The upper half of a robot's lower arm has an open cable channel in its side. Cover it against spatter and knocks, and give a welding cable's clamp something to stand on.

The datum is the arm's axis at its lower end: x forward, z up. The side face lies at y = −184, the rear face at x = −100, and a corner of about 42 mm radius joins them. M6 threads, 12 deep, are at (x, z) = (32, 217), (−42, 217) and (−43, 150) in the side, and at (y, z) = (−132, 150) and (−132, 214) in the rear.

The channel is 68 wide about x = 0 and opens from z = 184 upward. A 38 mm conduit leaves it at z = 274 and must stay free; above there the casting falls back. The cable clamp has one M5 screw, at (16, 240), and tugs with perhaps 50 N as the arm moves. 400 a year.

Screws in two faces at right angles suggest one folded sheet that wraps round the arm's rear corner. It is cut by laser and folded, as 400 a year don't pay for a press tool. S355 sheet, 3.04 mm thick, takes knocks and the clamp's tug without a stiffener.

The wrap is a 90° bend of 40 mm inside radius, close to the casting's corner, and ends in a 24 mm flap for the two rear screws. All five screw holes are 6.6 mm.

Over the channel the sheet is closed up to z = 263. Above that it splits into two tongues, which end at z = 304 and leave a gap of 50 to 60 mm for the conduit. They are folded 9° inward, as the casting falls back there. The clamp's 5.5 mm hole is at (16, 240), with a matching one at x = −16. The lower front corner is cut off at a slant. The edges are tumbled before painting.

CAD program (build123d, mm):

```python
"""Second arm plate, drawn with its inner face on z = 0: x is the arm's x, y is the arm's z, and z points out of the arm's side face, from its y = -184."""

import functools
import math
from typing import NamedTuple
from build123d import *

class Seat(NamedTuple):
    """A milled face or bore, cut from one side down to a level. Points are the two coordinates across that side."""
    name: str
    side: str
    at: tuple
    size: object  # a diameter, or the circles of an outline
    level: float
    top: float
    kind: str = "plain"  # "fit": bored, with a lead-in; "through": no floor; "fit through"; "free": open to a face mill


class Bend(NamedTuple):
    """A bend in a flat blank: the middle line of its allowance, with the flap on its left. Positive folds up."""
    start: tuple
    end: tuple
    angle: float
    radius: float


def rounded(*corners):
    """The circles (u, v, radius) in the corners (u, v, radius) of a polygon, counter-clockwise; hollow corners get a negative radius."""
    if sum(a[0] * b[1] - b[0] * a[1] for a, b in zip(corners, corners[1:] + corners[:1])) < 0:
        corners = corners[::-1]
    circles = []
    for before, here, after in zip(corners[-1:] + corners[:-1], corners, corners[1:] + corners[:1]):
        point = Vector(*here[:2])
        a, b = (Vector(*before[:2]) - point).normalized(), (Vector(*after[:2]) - point).normalized()
        centre = point + (a + b).normalized() * (here[2] / math.sin(math.acos(a.dot(b)) / 2))
        circles.append((centre.X, centre.Y, math.copysign(here[2], b.cross(a).Z)))
    return circles


def allowance(angle, radius, thickness):
    """Length of a bend in the flat."""
    return math.radians(abs(angle)) * (radius + k_factor(radius, thickness) * thickness)


def k_factor(radius, thickness):
    return 0.38 if radius <= thickness else 0.43 if radius <= 3 * thickness else 0.5


def across(axis, level):
    """The sketch plane across an axis, with the two other coordinates in their order."""
    return {"X": Plane.YZ.offset(level), "Y": Plane.XZ.offset(-level), "Z": Plane.XY.offset(level)}[axis]


def way_of(side):
    return Vector([(side[1] == axis) * (1 if side[0] == "+" else -1) for axis in "XYZ"])


def spot(side, point, level):
    """The place at a point of a face, with its z pointing out of that side."""
    plane = across(side[1], level)
    return Location(Plane(plane.from_local_coords(point), x_dir=plane.x_dir, z_dir=way_of(side)))


def mouths(holes):
    return [holes.frame * spot(holes.side, point, holes.mouth) for point in holes.points]


LEAD_IN = 0.5
PITCH = {3: 0.5, 4: 0.7, 5: 0.8, 6: 1, 8: 1.25, 10: 1.5, 12: 1.75, 16: 2}
CLEAR = {3: 3.4, 4: 4.5, 5: 5.5, 6: 6.6, 8: 9, 10: 11, 16: 18}
SHEET = 3.04
SHEET_RADIUS = 4.6
ARM1_PLATE_Y = -168
ARM_REAR_X = -100
ARM1_PLATE_POINTS, ARM1_WRAP_POINTS = [(31, 176), (33, 119), (-44, 114)], [(-110, 130), (-110, 176)]
ARM2_PLATE_Y = -184
ARM2_PLATE_POINTS, ARM2_WRAP_POINTS = [(32, 217), (-42, 217), (-43, 150)], [(-132, 150), (-132, 214)]
CLAMP_AT = {"first arm": (18, 104), "second arm": (16, 240)}
WRAP_RADIUS = 40
WRAP_END_Y = {"first arm": -100, "second arm": -120}


def tangents(circles, inset=0):
    """For each circle of an outline: its centre, its radius, and the outward directions in which the outline meets and leaves it."""
    ways = []
    for a, b in zip(circles, [*circles[1:], circles[0]]):
        ways.append(math.atan2(b[1] - a[1], b[0] - a[0]) - math.acos((a[2] - b[2]) / math.dist(a[:2], b[:2])))
    return [(Vector(u, v), r - inset, ways[k - 1], ways[k]) for k, (u, v, r) in enumerate(circles)]


def outline(circles, inset=0):
    """The face inside a band that is laid counter-clockwise round the circles (u, v, radius); a negative radius is a hollow corner."""
    spots = []
    for centre, r, enter, leave in tangents(circles, inset):
        sweep = (leave - enter) % math.tau if r > 0 else -((enter - leave) % math.tau)
        spots.append([centre + Vector(math.cos(a), math.sin(a)) * r for a in (enter, enter + sweep / 2, leave)])
    edges = []
    for (a, b, c), following in zip(spots, [*spots[1:], spots[0]]):
        if (c - a).length > 1e-4:
            edges.append(Edge.make_three_point_arc(a, b, c))
        edges.append(Edge.make_line(c, following[0]))
    return Face(Wire(edges))


def slab(axis, shape, a, b, edge=0, inset=0):
    """An outline, or one circle (u, v, radius), extruded along an axis from a to b, with both rims rounded."""
    face = outline(shape, inset) if isinstance(shape, list) else Face(Wire.make_circle(shape[2] - inset, Plane((shape[0], shape[1], 0))))
    with BuildPart() as part:
        extrude(across(axis, min(a, b)) * face, abs(b - a), dir=way_of("+" + axis))
        if edge:
            ends = part.faces().sort_by(getattr(Axis, axis))
            fillet(ends[0].edges() + ends[-1].edges(), edge)
    return part.part


def corners(profile):
    """The points (r, z) of a turned profile; a third number breaks that corner by a chamfer."""
    points = []
    for before, here, after in zip([profile[-1], *profile[:-1]], profile, [*profile[1:], profile[0]]):
        if len(here) == 2:
            points.append(here)
            continue
        for other in (before, after):
            share = here[2] / math.dist(here[:2], other[:2])
            points.append((here[0] + (other[0] - here[0]) * share, here[1] + (other[1] - here[1]) * share))
    return points


def section(profile):
    """The half section of a round piece about z."""
    return Face(Wire.make_polygon([(r, 0, z) for r, z in corners(profile)]))


def pitch_of(holes):
    return holes.pitch or PITCH[holes.d]


def tap_drill(holes):
    return round(holes.d - pitch_of(holes) + 0.01, 1)


@functools.cache
def bit(*profile):
    return Solid.revolve(section(list(profile)), 360, Axis.Z)


def cutters(cuts):
    """The room that each seat and hole takes."""
    solids = []
    for cut in cuts:
        if isinstance(cut, Seat):
            depth, over = abs(cut.top - cut.level), 1
            if isinstance(cut.size, list):
                solids.append(slab(cut.side[1], cut.size, cut.level, cut.top + math.copysign(over, cut.top - cut.level)))
                continue
            r = cut.size / 2
            mouth = [(r, depth - LEAD_IN), (r + LEAD_IN, depth), (0, depth)] if "fit" in cut.kind else [(r, depth), (0, depth)]
            solids.append(bit((0, 0), (r, 0), *mouth).moved(spot(cut.side, cut.at, cut.level)))
            continue
        r, depth = cut.d / 2, cut.depth
        if cut.kind in ("tap", "ream"):
            core, run_out = (tap_drill(cut) / 2, 2 * pitch_of(cut)) if cut.kind == "tap" else (round(r - 0.1, 1), 1)
            shape = bit((0, 0), (r, 0), (r, -depth), (core, -depth), (core, -depth - run_out), (0, -depth - run_out - core * math.tan(math.radians(20))))
        else:
            past, point = 0 if cut.kind == "spot" else 1, 0.6 * r * (cut.kind == "blind")
            shape = bit((0, 0), (r, 0), (r, -depth - past), (0, -depth - past - point))
        solids += [shape.moved(place) for place in mouths(cut)]
    return solids


def blank_sketch(circles, holes=(), windows=()):
    """A flat blank: its outline or one circle, round holes (points, diameter) and windows."""
    with BuildSketch() as sketch:
        if isinstance(circles, list):
            add(outline(circles))
        else:
            Circle(circles[2])
        for points, d in holes:
            with Locations(*points):
                Circle(d / 2, mode=Mode.SUBTRACT)
        for window in windows:
            add(outline(window), mode=Mode.SUBTRACT)
    return sketch.face()


def folded(flat, thickness, bends):
    """A blank folded along its bends, the outermost first."""
    part = Solid.extrude(flat, (0, 0, thickness))
    for bend in bends:
        along = (Vector(bend.end) - Vector(bend.start)).normalized()
        out, half = Vector(-along.Y, along.X), allowance(bend.angle, bend.radius, thickness) / 2
        near, far = (Plane(Vector(bend.start) + out * shift, z_dir=out) for shift in (-half, half))
        stays, flaps = ([s for s in part.split(plane, Keep.ALL) if ((s.center() - plane.origin).dot(out) > 0) == beyond] for plane, beyond in ((near, False), (far, True)))
        axis = Axis(near.origin + (0, 0, thickness + bend.radius if bend.angle > 0 else -bend.radius), along * math.copysign(1, bend.angle))
        cut_faces = [f for s in stays for f in s.faces().filter_by(near) if abs((f.center() - near.origin).dot(out)) < 1e-5]
        arcs = [Solid.revolve(face, abs(bend.angle), axis) for face in cut_faces]
        part = stays[0].fuse(*stays[1:], *arcs, *(flap.moved(Pos(out * -2 * half)).rotate(axis, abs(bend.angle)) for flap in flaps)).solid()
    return part


class Blank(NamedTuple):
    """A sheet piece: what the laser cuts, what the brake folds, and what is drilled or milled afterwards."""
    thickness: float
    circles: list
    holes: list = []
    windows: list = []
    bends: list = []
    cuts: list = []


def arm_plate_blank(arm):
    """The plate over an arm's cable channel: it wraps round the back, and two tongues lean in beside the conduit."""
    face_y, points, wrap_points = {"first arm": (ARM1_PLATE_Y, ARM1_PLATE_POINTS, ARM1_WRAP_POINTS), "second arm": (ARM2_PLATE_Y, ARM2_PLATE_POINTS, ARM2_WRAP_POINTS)}[arm]
    start, bend = ARM_REAR_X + WRAP_RADIUS, allowance(90, WRAP_RADIUS, SHEET)

    def unrolled(y):
        return start - bend - (y - face_y - WRAP_RADIUS)

    end = unrolled(WRAP_END_Y[arm])
    if arm == "first arm":
        low, high = 118, 186
        circles = rounded((end, low, 4), (-54, low, 3), (-54, 106, 3), (-44, 96, 2), (-44, 20, 5), (-31, 20, 5), (-26, 84, 22), (26, 84, 22), (31, 20, 5), (44, 20, 5), (44, high, 10), (end, high, 4))
        tongues = Bend((44, 90), (-44, 90), -15, SHEET_RADIUS)
    else:
        low, high = 138, 227
        circles = rounded((end, low, 4), (-8, low, 8), (44, 186, 8), (44, 304, 5), (30, 304, 5), (25, 263, 20), (-25, 263, 20), (-30, 304, 5), (-44, 304, 5), (-44, 240, 4), (-54, high, 6), (end, high, 4))
        tongues = Bend((-44, 257), (44, 257), -9, SHEET_RADIUS)
    return Blank(SHEET, circles, [(points + [(unrolled(y), z) for y, z in wrap_points], CLEAR[6]), ([(way * CLAMP_AT[arm][0], CLAMP_AT[arm][1]) for way in (1, -1)], CLEAR[5])],
                 bends=[tongues, Bend((start - bend / 2, low), (start - bend / 2, high), -90, WRAP_RADIUS)])


blank = arm_plate_blank("second arm")

with BuildPart() as part:
    add(folded(blank_sketch(blank.circles, blank.holes, blank.windows), blank.thickness, blank.bends))
    if blank.cuts:
        add(cutters(blank.cuts), mode=Mode.SUBTRACT)

result = part.part
```
